Two heated metal blocks stand side by side in a blood analyzer, each 30 mm wide and 216 mm long, with their axes 80 mm apart and their tops level, and this part must lead spilt blood and reagent away from them and from the electronics at their sides. Each has twelve 8.2 mm wells at 16 mm pitch, the first 20 mm from the front end, and an M3 thread 6 mm from each end; a heater stands 1.5 mm out of each left side, and a circuit board ends 6.6 mm out from the right block's right side, and its front end, with its plug, stands 14 mm out past that block's front. A gripper passes 3 mm above the blocks, the surface is wiped with disinfectant every day, and we need 400 a year.

Only 3 mm are free above the blocks, so the cover has to be thin sheet that lies flat on them. I choose 1 mm stainless steel, which stands blood, salt and disinfectant without paint. It is laser cut and bent three times.

The sheet spans both blocks and the gap between them: 133 mm wide and 240 mm long. It reaches 5 mm past the left block and 18 mm past the right one, where the board is. Both long edges turn down to 10 mm below the blocks' tops, so at the sides liquid drips off clear of heater and board.

At the front a plain edge 2 mm past the blocks would leave 12 mm of the board open, and liquid that runs off there would fall on the board's plug. So the sheet runs on to 22 mm past the blocks' front, which is 8 mm past the board, and a third bend turns that edge down to 10 mm below the blocks' tops as well. Both front corners are notched 3 mm square, so that the lips bend freely. What drips through a notch falls at least 5 mm in front of the board.

The 24 holes are 8.8 mm, wider than the wells by 0.6 mm. The cuvettes are then placed by the wells alone and never touch the sheet. Four M3 button screws hold it, and their heads end 2.7 mm above the blocks.

The holes have no raised rim, which keeps the sheet plain to cut and to wipe. A drop that falls right beside a well can still run in.

The part in CadQuery (millimetres):

```python
"""Well cover. Its lips at both sides and at the front lead spills past the blocks, the heater, and the board with its plug.
It is drawn in its place in the analyzer: the blocks' tops are at z = 200, their front ends at y = 148, and the left block's axis at x = 465."""

import cadquery as cq

CLEARANCE = {2: 2.4, 2.9: 3.4, 3: 3.4, 4: 4.5, 5: 5.5, 6: 6.6}  # hole for each screw size


def grid(xs, ys):
    return [(x, y) for x in xs for y in ys]


def row(first, pitch, count):
    return [first + pitch * k for k in range(count)]


def block(x0, x1, y0, y1, z0, z1):
    return cq.Workplane("XY", origin=(x0, y0, z0)).box(x1 - x0, y1 - y0, z1 - z0, centered=False)


COVER_T = 1
GRIPPER_PARK = (465, 168)  # over the left block's first well
WELL_TOP = 200
WELLS_Y, WELL_D = row(GRIPPER_PARK[1], 16, 12), 8.2
INCUBATOR_X = GRIPPER_PARK[0]
DETECTOR_X = GRIPPER_PARK[0] + 80
BLOCK_HALF = 15
BLOCK_Y = (148, 364)
BLOCK_ENDS = (154, 358)
WELL_COVER_SCREWS = grid([INCUBATOR_X, DETECTOR_X], BLOCK_ENDS)

x0, x1 = INCUBATOR_X - BLOCK_HALF - 5, DETECTOR_X + BLOCK_HALF + 18
front = BLOCK_Y[0] - 22  # the board's front end stands 14 past the blocks
rear = BLOCK_Y[1] + 2
notch = 2 * COVER_T + 1  # at both front corners, so that the lips bend freely
top, bottom = WELL_TOP + COVER_T, WELL_TOP - 10

# top sheet with the side lips
sides = (
    block(x0, x1, front + notch, rear, bottom, top)
    .edges("|Y and >Z").fillet(2 * COVER_T)
    .cut(
        block(x0 + COVER_T, x1 - COVER_T, front + notch, rear, bottom, WELL_TOP)
        .edges("|Y and >Z").fillet(COVER_T)
    )
)

# front lip
front_lip = (
    block(x0 + notch, x1 - notch, front, BLOCK_Y[0], bottom, top)
    .edges("|X and >Z and <Y").fillet(2 * COVER_T)
    .cut(
        block(x0 + notch, x1 - notch, front + COVER_T, BLOCK_Y[0], bottom, WELL_TOP)
        .edges("|X and >Z and <Y").fillet(COVER_T)
    )
)

# holes over the wells and for the screws
cover = (
    sides.union(front_lip)
    .faces(">Z").workplane(origin=(0, 0, top))
    .pushPoints(grid([INCUBATOR_X, DETECTOR_X], WELLS_Y)).hole(WELL_D + 0.6)
    .pushPoints(WELL_COVER_SCREWS).hole(CLEARANCE[3])
)

result = cover
```
